Closing this lid clamps a glass fibre in a bench tool; it turns on a 3 mm shaft in two flanged bushes, 4.5 mm outside, either side of lugs 12.7 mm across, with 22 mm between the flanges. In mm ahead of and above the shaft, two clamps 13 apart, centred 0.5 right of the middle, seat at 3.1 up, with M2 screws at 17 and 31, each pushing up with 3.5 N at 24; a 6 × 11 plunger slides upright between them, centred at 23; and the free end lands at 2.7 below, where a 15 × 3 × 5 magnet at 43.6 pulls 9.5 N. On top, a cover over the plunger needs an M2 thread at 11.7 and an edge to locate on, while underneath a 2 mm pin, 2.6 behind the shaft and 1.9 left, pushes a slide as the lid opens. A spring round the shaft, its leg bearing under the lid 3.2 ahead and 0.3 left, holds it open at 71.5°, where its lower rear edge lands 3.1 below the shaft; 20,000 a year.

Many small features at 20,000 a year suit a zinc die casting, painted, with only bores, threads and the plunger's guide cut afterwards.

The nose reaches 5.8 mm below the clamps' seat and stops the lid. Its height sets how far the clamps close, whatever the hand does.

Pockets from below leave a skin of at least 2.2 mm, 2 mm side walls, bosses for the screws, the spring's leg and the pin, and a sleeve round the plunger. That guide is 8.2 mm long with 0.04 mm of play a side, so the plunger stays upright. The ears are 4.3 mm wide and are bored in line for the bushes.

The pin sits 6.2 mm deep on a step in its bore. A raised lip on top locates the cover. The front edge overhangs the nose by 0.9 mm for the fingertip, and six shallow grooves cross the top there.

CAD program (FreeCAD, mm):

```python
"""Lid, shut. x runs right, y back and z up; the shaft's axis is at y = 47, z = 33.2, and the lid's middle at x = 43."""

from math import degrees, radians, tan
import FreeCAD as App
import Part
from FreeCAD import Vector

EDGE = 0.5  # chamfer on the castings' edges
PILOT = 0.15, 0.6  # under a reamed seat the pilot is so much narrower and deeper; the pin stops on the step
DRAFT, GAP = 1, 0.2  # the taper of the lid's front and rear, and how far the ears' corner radius falls short of EAR_R
CORE_DRAFT, ROOT = 2, 0.8  # in the die castings: the taper of pockets and their root radius


def rect(u, v, r=0):
    """The corners of a rectangle over the spans u and v, anticlockwise."""
    return [(u[0], v[0], r), (u[1], v[0], r), (u[1], v[1], r), (u[0], v[1], r)]


def span(middle, size):
    return middle - size / 2, middle + size / 2


def grown(ends, by):
    return ends[0] - by, ends[1] + by


def lean(depth, angle=DRAFT):
    return depth * tan(radians(angle))


WIDTH = 55
DEPTH = 52
DECK_TOP = 30.5
HINGE_Y = 47
HINGE_Z = 33.2
LID_X = (32, 54)
EAR_W = 4.3
EAR_R = 4.4
EAR_GAP = grown(LID_X, -EAR_W)
BUSH_D = 4.5
LID_UNDER, LID_TOP, LID_REAR, LID_MID = 36.3, 44.5, HINGE_Y + EAR_R, sum(LID_X) / 2
NOSE_Y, GRIP_Y, GRIP_Z, BLEND = (0.6, 6.2), -0.3, 41.5, 1.5
LIP_Y, LIP_TOP = (12.2, 13.6), 46.5
RIB_Y, RIB_PITCH, RIB_COUNT, GROOVE_W, GROOVE_D = 1.1, 1.72, 6, 1, 0.3
RIDGE_X, RIDGE_Y, RIDGE_R, RIDGE_GROOVE = span(LID_MID, 15), (44.1, LID_REAR - lean(LID_TOP - GRIP_Z)), 1.5, 47.3
TAIL_EDGE = [(LID_REAR, LID_TOP - 0.8), (LID_REAR - 0.8, LID_TOP)]  # the chamfer on both sides of the ridge
CAP_REAR = 39
TOP_SCREW = (LID_MID, 35.3)
MAGNET = (15, 3, 5)
MAGNET_Y = sum(NOSE_Y) / 2
MAGNET_TOP = DECK_TOP + MAGNET[2] + 0.15
MAGNET_SEAT = rect(span(LID_MID, MAGNET[0] + 3), span(MAGNET_Y, MAGNET[1] + 0.4), 1.6)
TAPPED, TOP_SCREW_CORE = 5.5, 2.8  # depth of the M2 threads in the lid, and the cored hole under the top screw's
TAIL_Y = LID_REAR - lean(GRIP_Z - LID_UNDER)  # the lower rear edge, which stops the open lid
LID_CEILING, (INNER_LEFT, INNER_RIGHT) = 42, grown(LID_X, -2)
LID_CORES = [[(*corner, 1.2) for corner in corners] for corners in (
    [(INNER_LEFT, 8), (INNER_RIGHT, 8), (INNER_RIGHT, 13.8), (47.8, 13.8), (47.8, 16.7), (39.2, 16.7), (39.2, 13.8), (INNER_LEFT, 13.8)],
    [(INNER_LEFT, 18.2), (38.7, 18.2), (38.7, 27.8), (INNER_LEFT, 27.8)],
    [(48.3, 18.2), (INNER_RIGHT, 18.2), (INNER_RIGHT, 27.8), (48.3, 27.8)],
    [(INNER_LEFT, 32.2), (40.6, 32.2), (40.6, 46.4), (36.6, 46.4), (36.6, 40.8), (INNER_LEFT, 40.8)],
    [(45.4, 32.2), (INNER_RIGHT, 32.2), (INNER_RIGHT, 40.8), (49.4, 40.8), (49.4, 49.4), (43.6, 49.4), (43.6, 38), (45.4, 35)])]
NOSE_CORES = [rect(span(x, 6.8), span(MAGNET_Y, 2.4), 1) for x in span(LID_MID, 9)]  # over the magnet


def lid_plan(front):
    """The lid's plan, with its corner chamfers run on to 1 mm beyond the flat sides."""
    (x0, x1), c = LID_X, 1
    return [(x0 + c, front), (x1 - c, front), (x1 + 1, front + c + 1), (x1 + 1, LID_REAR - EDGE - 1), (x1 - EDGE, LID_REAR),
            (x0 + EDGE, LID_REAR), (x0 - 1, LID_REAR - EDGE - 1), (x0 - 1, front + c + 1)]


FIBRE_Y = 23
BLADE_X = 43.5
CLAMP_X, CLAMP_PITCH = span(BLADE_X, 13), 14
CLAMP_SCREWS = [(x, y) for x in CLAMP_X for y in span(FIBRE_Y, CLAMP_PITCH)]
ANVIL_X, ANVIL_Y, ANVIL_R, ANVIL_PLAY = span(BLADE_X, 6), (18.5, 29.5), 1.6, 0.04
ANVIL_GUIDE = rect(grown(ANVIL_X, ANVIL_PLAY), grown(ANVIL_Y, ANVIL_PLAY), ANVIL_R + ANVIL_PLAY)
RETURN_AT = (41.1, 49.6)
RETURN_SEAT = 2.03
RETURN_Z = (18.5, 42.5)


def arcs(corners, z=0, inset=0):
    """Start, middle, end and centre of the arc at each corner (u, v) or (u, v, radius), anticlockwise.

    The outline is drawn in by inset. At a sharp corner the four points coincide.
    """
    points = [Vector(c[0], c[1], z) for c in corners]
    found = []
    for i, corner in enumerate(corners):
        here, following = points[i], points[(i + 1) % len(points)]
        before = Vector(0, 0, 1).cross(here - points[i - 1]).normalize()
        after = Vector(0, 0, 1).cross(following - here).normalize()
        r = corner[2] if len(corner) > 2 else 0
        if before.cross(after).z < 0:  # an inner corner
            r = -r
        centre = here + (before + after) * ((r or inset) / (1 + before.dot(after)))
        if r:
            r -= inset
        middle = centre - (before + after).normalize() * r
        found.append((centre - before * r, middle, centre - after * r, centre))
    return found


def outline(rounds):
    """The face whose corners are the given arcs."""
    edges = []
    for i, (start, middle, end, _) in enumerate(rounds):
        edges.append(Part.LineSegment(rounds[i - 1][2], start).toShape())
        if start != end:
            edges.append(Part.Arc(start, middle, end).toShape())
    return Part.Face(Part.Wire(edges))


def plan(corners, z0, z1):
    """Extrudes an outline in x, y from z0 to z1."""
    return outline(arcs(corners, z0)).extrude(Vector(0, 0, z1 - z0))


def side(corners, x0, x1):
    """Extrudes an outline in y, z from x0 to x1."""
    face = outline(arcs(corners))
    face.Placement = App.Placement(Vector(x0, 0, 0), App.Rotation(Vector(1, 1, 1), 120))
    return face.extrude(Vector(x1 - x0, 0, 0))


def drill(points, d, z0, z1):
    """Upright cylinders from z0 to z1, to cut holes with."""
    return Part.makeCompound([Part.makeCylinder(d / 2, z1 - z0, Vector(x, y, z0)) for x, y in points])


def drafted(z, corners, depth, angle=DRAFT, root=0):
    """A prism that narrows from the height z on, downwards if depth is negative; root rounds its far end."""
    near, far = arcs(corners, z), arcs(corners, z + depth, lean(abs(depth), angle))
    faces = [outline(near), outline(far)]
    for i, (start, _, end, centre) in enumerate(near):
        last, far_last, far_start = near[i - 1][2], far[i - 1][2], far[i][0]
        faces.append(Part.Face(Part.makePolygon([last, start, far_start, far_last, last])))
        if start != end:
            a, b = start - centre, end - centre
            slant = Part.LineSegment(start, far_start).toShape()
            faces.append(slant.revolve(centre, a.cross(b), degrees(a.getAngle(b))))
    shell = Part.Shell(faces)
    if shell.Volume < 0:  # its faces point inwards
        shell.reverse()
    prism = Part.Solid(shell)
    if root:
        prism = prism.makeFillet(root, [e for e in prism.Edges if abs(e.CenterOfMass.z - z - depth) < 1e-5])
    return prism


def core(z, corners, depth, root=ROOT):
    """The steel that forms a cast pocket."""
    return drafted(z, corners, depth, CORE_DRAFT, root)


def core_pin(at, d, depth):
    """The steel that forms a cast hole: d across at the place "at", and wider from there down to depth."""
    x, y, z = at
    return Part.makeCone(d / 2 + lean(depth, CORE_DRAFT), d / 2, depth, Vector(x, y, z - depth))


def lid_half(front, z):
    """The lid's plan from its parting to z; slides form the flat sides, and the ends have draft."""
    flats = side(rect((-1, DEPTH), (0, LIP_TOP)), *LID_X)
    return drafted(GRIP_Z, lid_plan(front), z - GRIP_Z).common(flats)


def lid_casting():
    ear_foot, ear_y = HINGE_Z - EAR_R, (HINGE_Y - EAR_R, TAIL_Y)
    lid = lid_half(GRIP_Y, LID_TOP)
    lid = lid.makeChamfer(EDGE, [e for e in lid.Edges if e.BoundBox.ZMin > LID_TOP - 0.1 and e.CenterOfMass.y < HINGE_Y])

    # nose and ears
    tip = grown(ear_y, -lean(LID_UNDER - ear_foot, CORE_DRAFT))
    profile = side(
        [(0, DECK_TOP), (NOSE_Y[1], DECK_TOP), (NOSE_Y[1] + lean(LID_UNDER - DECK_TOP, CORE_DRAFT), LID_UNDER, BLEND), (ear_y[0], LID_UNDER, ROOT),
         *[(y, ear_foot, EAR_R - GAP) for y in tip], (ear_y[1], LID_UNDER), (DEPTH, LID_UNDER), (DEPTH, GRIP_Z), (0, GRIP_Z)], *LID_X)
    gap = grown(EAR_GAP, lean(LID_UNDER - ear_foot, CORE_DRAFT))
    lower = (
        lid_half(NOSE_Y[0], ear_foot)
        .common(profile)
        .cut(core(ear_foot, rect(gap, (CAP_REAR, DEPTH + 2)), LID_UNDER - ear_foot, 0))
    )
    lid = lid.fuse(lower).removeSplitter()

    # the cap's seat, with the blend in front of it
    y0, foot = LIP_Y[0] - BLEND - 0.2, grown(LIP_Y, lean(LIP_TOP - LID_TOP, CORE_DRAFT))
    lip = side([(y0, GRIP_Z), (CAP_REAR, GRIP_Z), (CAP_REAR, LID_TOP), (foot[1], LID_TOP), (LIP_Y[1], LIP_TOP),
                (LIP_Y[0], LIP_TOP), (foot[0], LID_TOP, BLEND), (y0, LID_TOP)], *LID_X)
    lip = lip.makeChamfer(EDGE, [
        e for e in lip.Edges
        if e.BoundBox.XLength < 0.1 and e.CenterOfMass.y < LIP_Y[0] + 0.1 and e.CenterOfMass.z > LID_TOP - 0.1
    ])
    lid = lid.fuse(lip).removeSplitter()

    for x in (LID_X[0], RIDGE_X[0]), (RIDGE_X[1], LID_X[1]):
        lid = lid.cut(side([*TAIL_EDGE, (LID_REAR, LID_TOP)], *x))

    ridge = drafted(LID_TOP, rect(RIDGE_X, RIDGE_Y), LIP_TOP - LID_TOP, CORE_DRAFT)
    ridge = ridge.makeFillet(RIDGE_R, [e for e in ridge.Edges if e.BoundBox.ZMin > LIP_TOP - 0.1 and e.BoundBox.XLength > 1])
    lid = lid.fuse(ridge).removeSplitter()

    for y, z in (RIDGE_GROOVE, LIP_TOP), *[(RIB_Y + i * RIB_PITCH, LID_TOP) for i in range(RIB_COUNT)]:
        lid = lid.cut(drafted(z, rect(grown(LID_X, 1), span(y, GROOVE_W)), -GROOVE_D, 5 * CORE_DRAFT))

    for corners in LID_CORES:
        lid = lid.cut(core(LID_UNDER, corners, LID_CEILING - LID_UNDER))
    lid = lid.cut(core(DECK_TOP, MAGNET_SEAT, MAGNET_TOP - DECK_TOP, 0))
    for corners in NOSE_CORES:
        lid = lid.cut(core(MAGNET_TOP, corners, LID_CEILING - MAGNET_TOP - 1, ROOT / 2))
    return lid.cut(core_pin((*TOP_SCREW, LID_TOP - TAPPED), TOP_SCREW_CORE, TAPPED))


result = (
    lid_casting()
    .cut(plan(ANVIL_GUIDE, LID_UNDER, LID_TOP))
    .cut(Part.makeCylinder(BUSH_D / 2, WIDTH, Vector(LID_X[1], HINGE_Y, HINGE_Z), Vector(-1, 0, 0)))
    .cut(drill([TOP_SCREW], 2, LID_TOP - TAPPED, LID_TOP))
    .cut(drill(CLAMP_SCREWS, 2, LID_UNDER, LID_UNDER + TAPPED))
    .cut(drill([RETURN_AT], RETURN_SEAT, LID_UNDER, RETURN_Z[1]))
    .cut(drill([RETURN_AT], RETURN_SEAT - PILOT[0], LID_UNDER, RETURN_Z[1] + PILOT[1]))
)
Part.show(result)
```
